Please design the reaction tube for a disposable PCR plate; we need 384 million a year. It is formed in place in a finished polycarbonate deck, to which it will not bond.

Take z = 0 at the deck's mid-plane. The deck is 2 mm thick. Its hole is 3.8 mm across at both faces and 3.6 mm at z = 0. Holes are 4.5 mm apart, and 0.4 mm of deck must stay bare between tubes.

Sealing film lies at z = +1.4 and needs a flat land 0.3 mm wide. The mouth is at least 2.7 mm across. The heating block's cavity is 3.4 mm wide at z = -4.1, tapers at 17° included and is 4.5 mm deep. Nothing may reach below z = -8.2.

It holds 30 µl of sample with 3 mm free, and must pass heat quickly and shed nothing. Peeling pulls 2.5 N upward. Range: -80 to 120 °C.

Clean contact and a very thin wall point to natural medical polypropylene, injection moulded through a pin gate under the tip.

Since nothing bonds, the collar fills the waisted hole and spreads to 4.1 mm on both faces. That is the most the bare deck allows, and gives 0.15 mm of overlap a side. The peel puts 2.5 / 1.9 mm² = 1.3 MPa on the lower lip.

The cone matches the cavity's 17° with a 0.25 mm wall and stops 0.5 mm short of its bottom, so it seats on its flanks. The wall thickens upward to the collar.

A 3.0 mm bore, 9.2 mm deep, holds 54 µl; 30 µl leaves 3.4 mm free. With a 0.3 mm floor the tip ends at z = -8.1. The mouth opens to 3.3 mm inside a 4.0 mm rim, which leaves a 0.35 mm land.

The gate's scar sits in a 0.05 mm deep seat, so it does not stand below the tip.

CAD program (build123d, mm):

```python
"""Well."""

from math import cos, radians, tan
from build123d import *

HEIGHT = 10.6  # over the rims; this and DECK_TOP are measured from the plane of the plate's foot, at z = -9.2
DECK_TOP = 10.2
DECK_T = 2
DECK_MID = DECK_TOP - DECK_T / 2
HOLE_D, WAIST_D = 3.8, 3.6  # the waist locks the well both ways, and leaves a collar that takes up the hole's error of place
RIM_D, COLLAR_D = 4, 4.1  # the rim is the land for the sealing film
BORE, MOUTH_D, LEAD_IN = 3, 3.3, 0.5
DEPTH, BARREL_L, BORE_DRAFT = 9.2, 5.5, 0.5  # 54 microlitres to the brim
CONE_ANGLE, CONE_WALL = 17, 0.25  # included angle; seats in the cycler's 384 block
FLOOR_T, CUP_R, TIP_R = 0.3, 0.5, 0.75  # the tips hang 1.1 above the foot, where ANSI/SLAS 2 asks 1
GATE_SEAT_D, GATE_SEAT_H = 0.7, 0.05  # sinks the gate's scar into the tip
RIM_Z = HEIGHT - DECK_MID
KNEE_Z, FLOOR_Z = RIM_Z - BARREL_L, RIM_Z - DEPTH
TIP_Z = FLOOR_Z - FLOOR_T
ON_FLOOR = (Align.CENTER, Align.CENTER, Align.MIN)


def cone_r(z):
    """The radius inside a well's cone at height z."""
    return BORE / 2 - BARREL_L * tan(radians(BORE_DRAFT)) - (KNEE_Z - z) * tan(radians(CONE_ANGLE / 2))


def well_bore():
    """The room for the sample: lead-in, barrel, cone and cup."""
    with BuildPart() as bore:
        with BuildSketch(Plane.XZ) as section:
            Polygon((0, FLOOR_Z), (cone_r(FLOOR_Z), FLOOR_Z), (cone_r(KNEE_Z), KNEE_Z), (BORE / 2, RIM_Z - LEAD_IN),
                    (MOUTH_D / 2, RIM_Z), (0, RIM_Z), align=None)
            fillet(section.vertices().group_by(Axis.Y)[0].sort_by(Axis.X)[-1], CUP_R)
        revolve()
    return bore.part


def well_body():
    """A well's outside: tip, cone, barrel, a collar with a lip on each face of the deck, and rim."""
    wall, lip = CONE_WALL / cos(radians(CONE_ANGLE / 2)), DECK_T / 2
    with BuildPart() as body:
        with BuildSketch(Plane.XZ) as section:
            Polygon((0, TIP_Z), (cone_r(TIP_Z) + wall, TIP_Z), (cone_r(KNEE_Z) + wall, KNEE_Z),
                    (COLLAR_D / 2, -lip), (HOLE_D / 2, -lip), (WAIST_D / 2, 0), (HOLE_D / 2, lip), (COLLAR_D / 2, lip),
                    (RIM_D / 2, RIM_Z), (0, RIM_Z), align=None)
            fillet(section.vertices().group_by(Axis.Y)[0].sort_by(Axis.X)[-1], TIP_R)
        revolve()
        with Locations((0, 0, TIP_Z)):
            Cone(GATE_SEAT_D / 2, GATE_SEAT_D / 2 - GATE_SEAT_H, GATE_SEAT_H, align=ON_FLOOR, mode=Mode.SUBTRACT)
    return body.part


with BuildPart() as well:
    add(well_body())
    add(well_bore(), mode=Mode.SUBTRACT)

result = well.part
```
